The upper terminal of a fuse cutout is a thin copper strip that cannot hold a connector by itself, so it needs a support, 30,000 a year, for use in salt air. Taking the axis of the M8 stack bolt on the strip's upper face as datum, the strip turns upright with its front face 23 mm behind, and the connector's M8 carriage bolt, with a square neck 8.5 mm wide and 3 mm long, passes through it horizontally 31 mm above. Two 3 mm pins stand 8.5 mm ahead of the stack bolt and 8 mm to either side, a sheet hood with walls 34 mm apart sits on top of the support, and the jumper pulls with up to 50 N while the connector's nut is tightened with one spanner.

Support without current is a job for plain steel, so the bracket is an angle of DC01, stamped and bent in a progressive die and then galvanised.

The plate is 4.76 mm thick, so the bolt's 3 mm neck sits wholly inside it. A 9 mm square hole holds that neck while the nut is tightened. The jumper's 50 N at about 29 mm above the foot bends the 28 mm wide plate with only 14 MPa.

At 28 mm the bracket passes between the hood's walls with 3 mm to spare on each side. The foot has a 9 mm round hole for the stack bolt and two 3.2 mm holes for the pins, which keep the terminal from turning.

The inner bend radius is 3.5 mm. The copper strip follows the outside of the same bend and lies flat against both legs. The plate's corners are rounded by 3 mm.

CAD program (build123d, mm):

```python
"""Upper bracket.

The origin lies 51.5 mm behind the stack bolt's axis and 137.87 mm below the strip's upper face; x points ahead and z up.
"""

from build123d import *

BOLT_HOLE = 9
SQUARE_HOLE = 9
BOLT_X = 51.5
DOWELS = [(60, -8), (60, 8)]
DOWEL_HOLE = 3.2
HOUSING_END = 134
COVER = 4
TONGUE_Z = HOUSING_END - COVER
STRIP_T, STRIP_W, BRACKET_T, BRACKET_R, BRACKET_END, CORNER_R = 1.52, 28, 4.76, 3.5, 65.5, 3
POST_X = 27
POST_TOP = 183
CLAMP_Z = (169, -162)
STOP_T = 6.35
HOOD_UNDER = TONGUE_Z + STOP_T + STRIP_T + BRACKET_T
POST_FRONT = POST_X + STRIP_T + BRACKET_T
BRACKET_X = POST_FRONT - BRACKET_T / 2
UPPER_BRACKET = [(BRACKET_X, POST_TOP), (BRACKET_X, HOOD_UNDER - BRACKET_T / 2, BRACKET_R), (BRACKET_END, HOOD_UNDER - BRACKET_T / 2)]
CLAMPS = [Pos(POST_X, 0, z) * Rot(0, -90, 0) for z in CLAMP_Z]


def outline(points, plane=Plane.XZ):
    """A sketch through corners, rounded where they have a radius."""
    with BuildSketch(plane) as sketch:
        Polygon(*[p[:2] for p in points], align=None)
        for u, v, *radius in points:
            if radius:
                fillet(sketch.vertices().sort_by_distance((u, v, 0))[0], radius[0])
    return sketch.sketch


def band(path, t, plane=Plane.XZ):
    """The edge view of a strip of thickness t along a middle line."""
    points = [Vector(p[:2]) for p in path]
    lefts = [(b - a).normalized().rotate(Axis.Z, 90) for a, b in zip(points, points[1:])]
    sides = {1: [], -1: []}
    for p, corner, a, b in zip(points, path, lefts[:1] + lefts, lefts + lefts[-1:]):
        for side, edge in sides.items():
            q = p + (a + b) * (side * t / 2 / (1 + a.dot(b)))
            edge.append((q.X, q.Y, *[r + t * (side * a.cross(b).Z < 0) for r in corner[2:]]))
    return outline(sides[-1] + sides[1][::-1], plane)


def strip(path, t, width, corners=(CORNER_R, CORNER_R)):
    """A bent strip with rounded corners at both ends."""
    extrude(band(path, t), width / 2, both=True)
    for (x, z), radius in zip((path[0], path[-1]), corners):
        fillet([min(edges(), key=lambda e: (e.center() - Vector(x, y, z)).length) for y in (-width / 2, width / 2)], radius)


def pierce(place, size, depth=20, square=False):
    with Locations(place):
        Box(size, size, depth, mode=Mode.SUBTRACT) if square else Cylinder(size / 2, depth, mode=Mode.SUBTRACT)


def dowel_holes(z, d=DOWEL_HOLE):
    pierce([(x, y, z) for x, y in DOWELS], d)


with BuildPart() as part:
    strip(UPPER_BRACKET, BRACKET_T, STRIP_W)
    pierce((BOLT_X, 0, HOOD_UNDER), BOLT_HOLE)
    pierce(CLAMPS[0], SQUARE_HOLE, square=True)
    dowel_holes(HOOD_UNDER)

result = part.part
```
